A safety scanner hangs upside down under a truck's floor plate and looks out through a narrow slit in the skirt. The floor's underside is 165 mm above the ground, the slit's middle is at 80 mm, and the scanner's beam leaves 75 mm from its mounting base. This part fills the difference. The scanner's body is 80 mm square, with an ear 24 mm wide on two opposite sides, 114 mm over both; its M5 screws are 98 mm apart and reach threads in the floor. The slit is only 16 mm high, so the beam must stay level. Two go into each truck, in a dry but dusty place.

The gap is 165 - 80 - 75 = 10 mm, so a flat 10 mm plate puts the beam in the middle of the slit. One solid pad is better than loose spacers at the two screws, because it supports the scanner between its ears too and keeps it from tilting.

I choose aluminium 5052-H32. Rolled plate is even enough in thickness to be used as it comes, and it doesn't rust where paint would add an uncertain layer. The laser cuts outline and holes in one pass.

The shape follows what it supports: 64 mm across under the body, tapering to 24 mm at the ears, and 124 mm long, so each ear rests fully on metal. Two 5.5 mm holes let the scanner's own screws pass on into the floor, and the pad needs no fixing of its own.

The part in OpenSCAD (millimetres):

```openscad
// Scanner pad. Sets the scanner's plane in the middle of the slit.

$fn = 96;

eps = 0.01;
SIDES = [-1, 1];
CLEAR_5 = 5.5;

FLOOR_Z = 165;
BUMPER_TOP = 72;
SLIT_H = 16;
SCAN_Z = BUMPER_TOP + SLIT_H / 2;
SCANNER = [80, 85];
SCANNER_PLANE = 75;
SCANNER_PAD_T = FLOOR_Z - SCAN_Z - SCANNER_PLANE;

wide = SCANNER[0];
corner_r = 8;

function symmetric(half) = concat(
    half,
    [for (i = [len(half) - 1 : -1 : 0]) [-half[i][0], half[i][1]]]
);

module outline(points, radius) {
    offset(r = radius)
        offset(delta = -radius)
            polygon(points);
}

module ears(wide) {
    for (s = SIDES)
        translate([s * (wide / 2 + 9), 0, 0])
            children();
}

module pad() {
    difference() {
        linear_extrude(height = SCANNER_PAD_T)
            outline(symmetric([
                [wide / 2 - 10, -32],
                [wide / 2 + 22, -12],
                [wide / 2 + 22, 12],
                [wide / 2 - 10, 32]
            ]), corner_r);

        ears(wide)
            translate([0, 0, -eps])
                cylinder(d = CLEAR_5, h = SCANNER_PAD_T + 2 * eps);
    }
}

pad();
```
